We want a depth camera and three tracking balls beside the docking tool of a robot arm. Design the bracket, clamped between the arm's flange and the tool. Datum is the flange's face, with z toward the tool.

The flange is 76 mm across, with a 31.5 mm centring bore 6 mm deep, four M6 on a 50 mm circle at 45° and a 6 mm pin at 0°. The tool's parts have a 26 mm bore; the first is a 6 mm thick plate, and your piece must centre both it and the next. The tool is 82 mm across. The camera, 29 x 124 x 26 mm and 105 g, looks along z; two M4 threads, 95 mm apart and 6.5 mm deep, lie in its back. The balls stick on by 11.4 mm feet, and look outward at 54°, 157° and 285°. The tool's 5 kg load passes through the clamped joint. One a year.

Bosses on both faces, a shelf and three round seats make a shape that would need many clampings on a mill. As a single piece in sintered PA12 it needs none.

The plate is 84 mm across and 8 mm thick. Below, a 31.2 mm boss enters the flange's bore. Above, a 25.7 mm boss rises 10 mm, through the 6 mm plate and 4 mm into the next part, so it centres both. A 3 mm lip round the flange carries the balls' 12 mm seats.

Nylon creeps under a tight screw, and would slacken the tool. So the M6 and M4 holes are 8.8 and 6.3 mm wide, for steel sleeves as long as the plate is thick. The clamping force runs through steel.

The camera's middle sits 62 mm out, which leaves 6.5 mm between it and the tool. A 46 mm wide neck reaches there and ends in a 111 mm long bar for its two screws. The camera's 105 g hardly load it.

The part in CadQuery (millimetres):

```python
"""Camera bracket. A plate on the flange, with a shelf for the camera and three seats for tracking balls."""

import cadquery as cq

HEAD_CAP_D = 76
ISO_PCD = 50
ISO_BORE = 31.5
ISO_PIN = 6
CONE_PILOT = 4
BRACKET_D, BRACKET_T, SHELF_NECK, ADAPTER_T = 84, 8, 46, 6
MARKER_TURNS = (54, 157, 285)
MARKER_SEAT = 43
CAMERA_X = 62
CAMERA_SCREWS = 95
TIP_BORE = 26
LIMITER, LIMITER_PLAY = {4: 6, 6: 8.5}, 0.3  # bonded steel sleeves carry a screw's load through printed pieces

boss = BRACKET_T + ADAPTER_T + CONE_PILOT
spigot_r = ISO_BORE / 2 - 0.15
recess_r = HEAD_CAP_D / 2 + 0.5
boss_r = TIP_BORE / 2 - 0.15

bracket = (
    cq.Workplane("XZ")
    .polyline([
        (0, -4), (spigot_r - 1, -4), (spigot_r, -3), (spigot_r, 0),
        (recess_r, 0), (recess_r, -3), (BRACKET_D / 2, -3),
        (BRACKET_D / 2, BRACKET_T - 1), (BRACKET_D / 2 - 1, BRACKET_T),
        (boss_r, BRACKET_T), (boss_r, boss - 1), (boss_r - 1, boss), (0, boss),
    ])
    .close()
    .revolve(360, (0, 0), (0, 1))
)

neck = cq.Workplane("XY").box(CAMERA_X, SHELF_NECK, BRACKET_T, centered=(False, True, False))
shelf = (
    cq.Workplane("XY")
    .box(20, CAMERA_SCREWS + 16, BRACKET_T, centered=(True, True, False))
    .edges("|Z")
    .fillet(5)
    .translate((CAMERA_X, 0, 0))
)
bracket = bracket.union(neck).union(shelf)

marker_seat = cq.Workplane("YZ", origin=(MARKER_SEAT, 0, -3)).circle(12 / 2).extrude(-4)
for turn in MARKER_TURNS:
    bracket = bracket.union(marker_seat.rotate((0, 0, 0), (0, 0, 1), turn))

result = (
    bracket
    .copyWorkplane(cq.Workplane("XY", origin=(0, 0, BRACKET_T)))
    .polarArray(ISO_PCD / 2, 45, 360, 4)
    .hole(LIMITER[6] + LIMITER_PLAY, BRACKET_T)
    .pushPoints([(ISO_PCD / 2, 0)])
    .hole(ISO_PIN + 0.3, BRACKET_T)
    .pushPoints([(CAMERA_X, -CAMERA_SCREWS / 2), (CAMERA_X, CAMERA_SCREWS / 2)])
    .hole(LIMITER[4] + LIMITER_PLAY, BRACKET_T)
)
```
